We need a joint piece for the net frame of a table tennis robot. It connects two steel tubes of 12.7 mm end to end. The lower one keeps it for good; the upper one is pulled off by hand for storage, must not rattle loose and must always go back at the same angle.

Take the upper tube's mouth as zero. The lower tube ends 0.8 mm below. Both are reamed to 9.8 mm, 42 mm deep, and countersunk to 11 mm at the mouth. The lower tube has a 3 mm cross hole 20 mm down. The upper has a notch 3.8 mm wide across its mouth, in line with that hole and centred 0.8 mm up. Slotted spring pins of 3 × 12 mm are in stock.

A player may knock the upper tube with 20 N, 472 mm from the joint, in any direction. 9,000 a year, used indoors.

A round piece with a groove and two cross holes is bar work: turned from 9.525 mm bright free-cutting steel, drilled in a jig and zinc plated. The bar's own diameter slides in the 9.8 mm bores, so the outside needs no turning.

It is 80 mm long, 40 mm either side of zero, with 1 mm chamfers to lead it in. One 3 mm hole, 20 mm down, pins it to the lower tube. The second, 0.8 mm above zero, holds a pin that the upper tube's notch drops over, which fixes the angle to within 6° either way, the slack in the bore included. With pin and notch alike on both sides, the tube would also go on half a turn round, and the need for a single angle would be missed. So this pin is 3 × 10 mm, not the 12 mm in stock, and is pressed in against a stop: it stands out 1.2 mm on one side and is sunk 0.7 mm on the other. The upper tube's designer is asked to cut the notch, still 3.8 mm wide, through the wall on that side only. Until that is done, the tube still goes on both ways and the need is missed. Half a turn round, a tube so cut stops on the pin, about 2 mm short. The plug itself enters the lower tube either way round, so it must be pinned there with the standing pin on the notch's side. The model shows the plug alone, without the tubes or pins.

A groove 7.6 mm in diameter and 2 mm wide, 31 mm up, takes a 7.5 × 1.5 mm O-ring. The bore squeezes the ring by 0.4 mm, so the upper tube stays on but yields to a hand.

The knock gives 9.4 N m. At the upper hole, in its weaker direction, about 39 mm³ remain: 240 MPa, below this steel's yield of some 400.

CAD program (CadQuery, mm):

```python
"""Plug."""

import cadquery as cq

PLUG_D = 9.525
PLUG_HALF = 40
PLUG_PIN = 3  # the lower pin is 12 long; the upper one is 10 long and stands out on one side only
PLUG_PINS, PLUG_GROOVE = (-20, 0.8), (7.6, 31, 2)  # places of the pins; diameter, place and width of the groove for an O-ring 7.5 x 1.5

r, (root, groove, wide) = PLUG_D / 2, PLUG_GROOVE

plug = (
    cq.Workplane("XZ")
    .polyline([
        (0, -PLUG_HALF),
        (r - 1, -PLUG_HALF),
        (r, 1 - PLUG_HALF),
        (r, groove),
        (root / 2, groove),
        (root / 2, groove + wide),
        (r, groove + wide),
        (r, PLUG_HALF - 1),
        (r - 1, PLUG_HALF),
        (0, PLUG_HALF),
    ])
    .close()
    .revolve(360, (0, 0, 0), (0, 1, 0))
)

drilled = (
    cq.Workplane("XZ")
    .pushPoints([(0, z) for z in PLUG_PINS])
    .circle(PLUG_PIN / 2)
    .extrude(PLUG_D, both=True)
)

result = plug.cut(drilled)
```
